- Closes the body of a quadcopter from above and carries its battery. One an aircraft, 1,000 a year.
- Datum: the aircraft's centre, x across, y toward the tail.
- Eight standoffs with M3 threads: (±16, -154), (±24, -58), (±24, 58), (±16, 115).
- Two upright camera plates, 2 mm thick with inner faces 19 mm apart, end in tabs that must be located: 8 mm long at y = -146 and 16 mm long at y = -120.
- Battery: 36 N, and 4.5 times that at full throttle without a payload, on a pad 62 mm wide centred at y = -15. It is held by 25 mm straps beside the pad.
- A soft antenna mount rises through the plate's level from y = 107.6 rearward, up to 23 mm wide as far as y = 121.
- Propeller blades sweep to within 46.5 mm of the centre line.
- Must lift off without disturbing any wiring.

Everything that this plate meets is a hole, a slot or an edge, so it is a flat blank, laser-cut from 2 mm 6061-T6.

The battery is the main load. Without a payload the aircraft and its battery weigh 57 N and the four rotors lift with 256 N, so at full throttle the battery presses with 4.5 x 36 = 162 N. Taken as a point load midway between standoffs 116 mm apart, that is 4.7 N m on a section at least 64 mm wide: about 110 MPa, under half the alloy's yield of 240 MPa.

Four slots of 5.4 x 54 mm take the straps. They start 32 mm from the centre line, just outside the pad. The loops round them bring the width to 84 mm, inside the 93 mm between the blades.

Away from the battery the plate narrows to about 40 mm. Its tail is notched round the antenna mount. The tab slots have 0.2 mm of play and corner reliefs, and their inner walls lie against the tabs, so the camera plates can't shift sideways. Four 4.5 mm holes would take ties, but they lie under the battery and could hold only the wiring below. Wiring tied to this plate would be disturbed when it lifts off, so they must stay empty.

CAD program (build123d, mm):

```python
"""Top plate."""

from build123d import *

M3_HOLE = 3.2
BOTTOM_T = CLAMP_T = TOP_T = CAGE_T = 2
PLATE_R = 2.5
NOSE_POST, MID_POST, TAIL_POST = (16, -154), (24, 58), (16, 115)
POSTS = [(s * x, y) for x, y in (NOSE_POST, (MID_POST[0], -MID_POST[1]), MID_POST, TAIL_POST) for s in (-1, 1)]
TAIL_END = 121
NOTCH_END = 107
SEAT_Y = -15
LOOP_FROM, LOOP_TO, LOOP_X, SHOULDER_X = 5, 72, 42, 33  # strap loops, from the seat's middle
STRAP_SLOT_X, STRAP_SLOT_W, STRAP_SLOT_L = 34.7, 5.4, 54
TIE_HOLES, TIE_HOLE_D = [(12.5, -64), (16.5, 46)], 4.5
TOP_NOSE = [(4, -156), (10, -162), (18, -162), (21, -157), (21.5, -148), (24, -130), (25, -118), (30, -98)]
TOP_TAIL = [(31, 66), (20.5, 69), (20.5, TAIL_END), (12, TAIL_END), (10.5, NOTCH_END)]
CAMERA_W = 19
TABS = [(-146, 8), (-120, 16)]
TAB_PLAY = 0.2
SLOT_RELIEF = 2.2  # the cutter's room at each corner of a tab's slot


def both_sides(points):
    return points + [(-x, y) for x, y in reversed(points)]


def tab_slots():
    """Each slot's inner wall lies against its tab, so that the cage can't shift across."""
    width = CAGE_T + TAB_PLAY
    with BuildSketch() as slots:
        for y, length in TABS:
            with Locations((0, y)), GridLocations(CAMERA_W + width, 0, 2, 1):
                Rectangle(width, length + TAB_PLAY)
                with GridLocations(0, length + TAB_PLAY - SLOT_RELIEF, 1, 2):
                    SlotCenterToCenter(width, SLOT_RELIEF)
    return slots.sketch


loop = [(SHOULDER_X, LOOP_FROM - 1), (LOOP_X, LOOP_FROM + 2), (LOOP_X, LOOP_TO - 7), (SHOULDER_X, LOOP_TO)]
loops = [(x, SEAT_Y - y) for x, y in reversed(loop)] + [(x, SEAT_Y + y) for x, y in loop]
with BuildPart() as plate:
    with BuildSketch() as plan:
        Polygon(*both_sides(TOP_NOSE + loops + TOP_TAIL), align=None)
        fillet(plan.vertices(), PLATE_R)
        with Locations((0, SEAT_Y)), GridLocations(2 * STRAP_SLOT_X, LOOP_FROM + LOOP_TO - 2, 2, 2):
            RectangleRounded(STRAP_SLOT_W, STRAP_SLOT_L, PLATE_R, mode=Mode.SUBTRACT)
        with Locations(*POSTS):
            Circle(M3_HOLE / 2, mode=Mode.SUBTRACT)
        with Locations(*both_sides(TIE_HOLES)):
            Circle(TIE_HOLE_D / 2, mode=Mode.SUBTRACT)
        add(tab_slots(), mode=Mode.SUBTRACT)
    extrude(amount=TOP_T)

result = plate.part
```
